A motor controller sits in the sloping upper skin of a drone's tail, with its cooling fins in the air and its potted body inside the hull. The part wanted seats it and keeps rain out.

- Datum: the point on the skin at the aircraft's centre line, 676 behind the tip of the nose probe. The 1 mm skin falls aft there at 20° and curves down to both sides. It can be cut to suit.
- Controller: flat flange 42 × 78, 2 thick, with four holes for 2.2 × 9.5 tapping screws at ±17.8 across and ±33 along the slope. The body below is 26 × 56 and 16 deep, on the same centre.
- A flat gasket, squeezed to 0.8, goes under the flange.
- Webs inside the tail leave 26.5 free to each side of the centre line.
- Load: 65 g at 4 g. The flange may reach 65 °C.
- Yearly need: 120.

A flat gasket cannot seal on a curved skin, so this part turns the curve into a plane. One face must follow the hull and the other be flat, which suits printing in nylon powder without a tool.

The seat is parallel to the skin at the datum and stands 0.6 mm proud of it, so water does not lie on the joint. In plan it is 44 × 76. Along the 20° slope those 76 become 81, which holds the 78 flange.

A 2 mm rim, 4 mm wider all round, lies under the skin for bonding. At 52 wide it just fits between the webs.

The 28 × 66 opening lets the potted body through. Around it the seat is 9 mm deep, with four 1.8 mm pilot holes that stop after 7.8, so that no screw opens a path for water. The load is under 3 N, so the bond sets no limit. The outside is painted.

CAD program (build123d, mm):

```python
"""Controller frame. A flat seat that stands just proud of the tail's skin: the cruise controller goes in from outside, with its fins in the air.
Drawn in the aircraft's place: x to the left, y aft from the tip of the nose probe, z up from the floor. The brief's datum is at (0, 676, 194.1)."""

import math
from bisect import bisect
from collections import namedtuple
from functools import cache
from build123d import *

Row = namedtuple("Row", "x lead trail parting crown belly above below full washout reflex", defaults=(0, 0))
SEAM_X = 205
TIP_X = 1015
BODY_ROWS = [
    Row(0, 10, 735, 154, 241, 97, 16, 31, 2.4),
    Row(20, 22, 735, 154, 240, 98, 13, 25, 2.3),
    Row(45, 62, 735, 155, 237, 101, 4, 8, 1.9),
    Row(80, 135, 735, 159, 231, 110, 1.4, 1.4, 1.2),
    Row(120, 222, 712, 165, 221, 125, 1.3, 1.3, 0.7),
    Row(160, 298, 684, 170, 210, 138, 1.2, 1.2, 0.3),
    Row(SEAM_X, 343, 678, 173, 200, 147, 1.1, 1.1, 0),
]
TIP_ROW = Row(TIP_X, 670, 850, 180, 191, 168, 1.1, 1.1, 0, 9, 6)  # the chord, and the washout and reflex that trim the wing
UP = 1
SKIN = 1
BOND = 0.15
LINING = SKIN + BOND  # depth of all that is bonded under a skin
PILOT = 1.8
TAIL_WEB_X = 28
CRUISE_ESC_Y = 676
SINK = (42, 78, 2)
SINK_SEAT, SINK_FRAME, SINK_OPENING, SINK_SCREWS = (44, 76, 0.6), 9, (28, 66), [(x, y) for x in (-17.8, 17.8) for y in (-33, 33)]
HANGING = (Align.CENTER, Align.CENTER, Align.MAX)


def faired(rows, x, first=None, last=None):
    """The row at x, on fair curves through the given rows that never overshoot them."""
    rates = [[(v - u) / (b[0] - a[0]) for u, v in zip(a, b)] for a, b in zip(rows, rows[1:])]
    between = [[2 * p * q / (p + q) if p * q > 0 else 0 for p, q in zip(a, b)] for a, b in zip(rates, rates[1:])]
    slopes = [first or rates[0], *between, last or rates[-1]]
    k = min(bisect([r[0] for r in rows], x), len(rows) - 1) - 1
    h = rows[k + 1][0] - rows[k][0]
    t = (x - rows[k][0]) / h
    return [(1 + 2 * t) * (1 - t) ** 2 * a + t * (1 - t) ** 2 * h * p + t * t * (3 - 2 * t) * b + t * t * (t - 1) * h * q
            for a, b, p, q in zip(rows[k], rows[k + 1], slopes[k], slopes[k + 1])]


@cache
def row(x):
    """The body is level at its middle and blends into the straight taper of the wing."""
    root = BODY_ROWS[-1]
    taper = [(b - a) / (TIP_X - SEAM_X) for a, b in zip(root, TIP_ROW)]
    if abs(x) >= SEAM_X:
        return Row(*(a + s * (abs(x) - SEAM_X) for a, s in zip(root, taper)))
    return Row(*faired(BODY_ROWS, abs(x), [1] + [0] * (len(root) - 1), taper))


def aerofoil(w, depth, edge, full=0):
    """Half thickness at w, the root of the share of the chord."""
    def swell(v):
        return v * (1 - v * v) * (1 + full * v * v)
    crest = math.sqrt(2 / (3 * (1 - full) + math.sqrt(9 * (1 - full) ** 2 + 20 * full)))
    return (depth - edge * crest ** 4) * swell(w) / swell(crest) + edge * w ** 4


def rise(r, w):
    """How far the section's middle line lies above its leading edge."""
    return r.washout * w ** 2 + r.reflex * w ** 8


def outside(x, w, side):
    r = row(x)
    depth, edge = (r.crown - r.parting, r.above) if side == UP else (r.parting - r.belly, r.below)
    return r.lead + (r.trail - r.lead) * w * w, r.parting + rise(r, w) + side * aerofoil(w, depth, edge, r.full)


def under(x, w, side, depth):
    """y and z of the surface that lies depth under the outside."""
    y, z = outside(x, w, side)
    wy, wz = (b - a for a, b in zip(outside(x, w - 0.0001, side), outside(x, w + 0.0001, side)))
    xy, xz = ((b - a) / 0.02 for a, b in zip(outside(x - 0.01, w, side), outside(x + 0.01, w, side)))
    ny, nz = side * wz / math.hypot(wy, wz), -side * wy / math.hypot(wy, wz)
    reach = depth * math.hypot(1, xy * ny + xz * nz)
    return y + reach * ny, z + reach * nz


def solve(short, a, b):
    """Where short() stops being true, between a and b."""
    for _ in range(26):
        middle = (a + b) / 2
        a, b = (middle, b) if short(middle) else (a, middle)
    return middle


def station(x, y, side, depth=0):
    return solve(lambda w: under(x, w, side, depth)[0] < y, 0, 1.1)


def height(x, y, side, depth=0):
    return under(x, station(x, y, side, depth), side, depth)[1]


def chord_y(x, share):
    return row(x).lead + share * (row(x).trail - row(x).lead)


def seat(x, y, side, depth=0):
    """A place on the skin, or depth under it, with its z pointing outward."""
    along_x = Vector(1, 0, height(x + 0.5, y, side) - height(x - 0.5, y, side))
    along_y = Vector(0, 1, height(x, y + 0.5, side) - height(x, y - 0.5, side))
    out = along_x.cross(along_y).normalized() * side
    return Location(Plane(Vector(x, y, height(x, y, side)) - out * depth, x_dir=along_x, z_dir=out))


def steps(a, b, count):
    return [a + (b - a) * i / count for i in range(count + 1)]


def spline(points):
    return Edge.make_spline([Vector(p) for p in points], parameters=list(range(len(points))))


def contour(x, side, depth, front=None, back=None):
    """The section's curve at x, from the leading edge or y = front to the trailing edge or y = back."""
    a, b = station(x, front, side, depth) if front else 0, station(x, back or row(x).trail, side, depth)
    return spline([(x, *under(x, w, side, depth)) for w in steps(a, b, 20)])


def band(a, b):
    return Wire([a, Edge.make_line(a @ 1, b @ 1), b, Edge.make_line(b @ 0, a @ 0)])


def stations(x0, x1):
    """The wing is ruled from end to end; the body needs a section every 7 mm."""
    return [x0, x1] if x0 >= SEAM_X else steps(x0, x1, 2 * round((x1 - x0) / 14))


def lofted(sections):
    return Solid.make_loft(sections, ruled=len(sections) == 2)


@cache
def layer(side, near, far, x0, x1, front=0.05, back=0.92):
    """What lies between two depths under the outside, over these shares of the chord."""
    return lofted([band(*(contour(x, side, d, chord_y(x, front), chord_y(x, back)) for d in (near, far))) for x in stations(x0, x1)])


def prism(sketch):
    """An outline in plan, drawn up through the whole aircraft."""
    with BuildPart() as part:
        extrude(sketch, amount=300, dir=(0, 0, 1))
    return part.part


SINK_PLACE = seat(0, CRUISE_ESC_Y, UP, -SINK_SEAT[2])


def sink_plan(grow=0):
    with BuildSketch() as plan:
        with Locations((0, CRUISE_ESC_Y)):
            RectangleRounded(*(size + 2 * grow for size in SINK_SEAT[:2]), 4 + grow)
    return plan.sketch


with BuildPart() as plinth:
    with Locations(SINK_PLACE):
        Box(2 * SINK[0], 2 * SINK[1], SINK_FRAME, align=HANGING)
    add(prism(sink_plan()), mode=Mode.INTERSECT)
with BuildPart() as part:
    add(layer(UP, LINING, LINING + 2, -2 * TAIL_WEB_X, 2 * TAIL_WEB_X, 0.8, 0.99) & prism(sink_plan(4)))
    add(plinth.part)
    with BuildSketch(Plane(SINK_PLACE)):
        RectangleRounded(*SINK_OPENING, 3)
    extrude(amount=-2 * SINK_FRAME, mode=Mode.SUBTRACT)
    with Locations([SINK_PLACE * Pos(at) for at in SINK_SCREWS]):
        Cylinder(PILOT / 2, 2 * (SINK_FRAME - 1.2), mode=Mode.SUBTRACT)

result = part.part
```
